Drone arms are released by pulling a cross bar along a slot with finger and thumb, one grip on each end. Design that grip.

The bar is 5 mm in diameter, and its end stands 3 mm out of the hinge's cheek, with an M3 thread 6.2 mm deep. An M3 x 8 socket screw, head 5.5 mm across and 3 mm high, should hold the grip and not catch on fingers or straps. The bar slides 5.8 mm, and the grip must not rub on the cheek. At the end of the pull a screw head's edge lies 8.3 mm from the bar's axis; a plate lies 10.5 mm above the axis all along. Each grip takes about 8 N from the springs. New users must spot it at once, also on wet grass. 24,000 a year.

Eight newtons is a light pull, so the grip can be small: 10 mm across and 9 long, which stays 3 mm clear of the nearby screw head. A waist of 8.6 mm between two rims keeps fingers from slipping off. It is turned from 6061 and anodised red so that a new user finds it.

Both ends are counterbored. The inner seat, 5.1 mm across, fits over the bar and is 2.8 mm deep. As the bar stands out 3 mm, the knob stops 0.2 mm short of the cheek and slides free. The outer recess, 6.2 mm across and 3.4 deep, hides the 3 mm screw head. Between them is a 2.8 mm web, so 5.2 mm of the screw goes into the bar's 6.2 mm thread.

The part in CadQuery (millimetres):

```python
"""Knob."""

import cadquery as cq

CLEAR = {2.5: 2.7, 3: 3.2}  # screw holes, fine series
KNOB_D, KNOB_L, KNOB_WAIST_D, KNOB_RIMS, KNOB_FLANK = 10, 9, 8.6, (1.8, 2.4), 1.2
KNOB_SEAT, KNOB_SEAT_D, KNOB_RECESS, KNOB_RECESS_D = 2.8, 5.1, 3.4, 6.2
EDGE = 0.3  # lead-in and edge chamfers on turned pieces


def knob_profile():
    """Radius and height of the knob's outside, from the cheek outward."""
    rim, waist, (low, high) = KNOB_D / 2, KNOB_WAIST_D / 2, KNOB_RIMS
    return [(rim - EDGE, 0), (rim, EDGE), (rim, low), (waist, low + KNOB_FLANK), (waist, KNOB_L - high - KNOB_FLANK),
            (rim, KNOB_L - high), (rim, KNOB_L - EDGE), (rim - EDGE, KNOB_L)]


knob = (
    cq.Workplane("XZ")
    .polyline([(0, 0), *knob_profile(), (0, KNOB_L)])
    .close()
    .revolve(360, (0, 0, 0), (0, 1, 0))
    .faces(">Z")
    .workplane(origin=(0, 0, KNOB_L))
    .cboreHole(CLEAR[3], KNOB_RECESS_D, KNOB_RECESS)
    .faces("<Z")
    .workplane(origin=(0, 0, 0))
    .cskHole(KNOB_SEAT_D, KNOB_SEAT_D + 2 * EDGE, 90, KNOB_SEAT)  # seat on the bar
)

result = knob
```
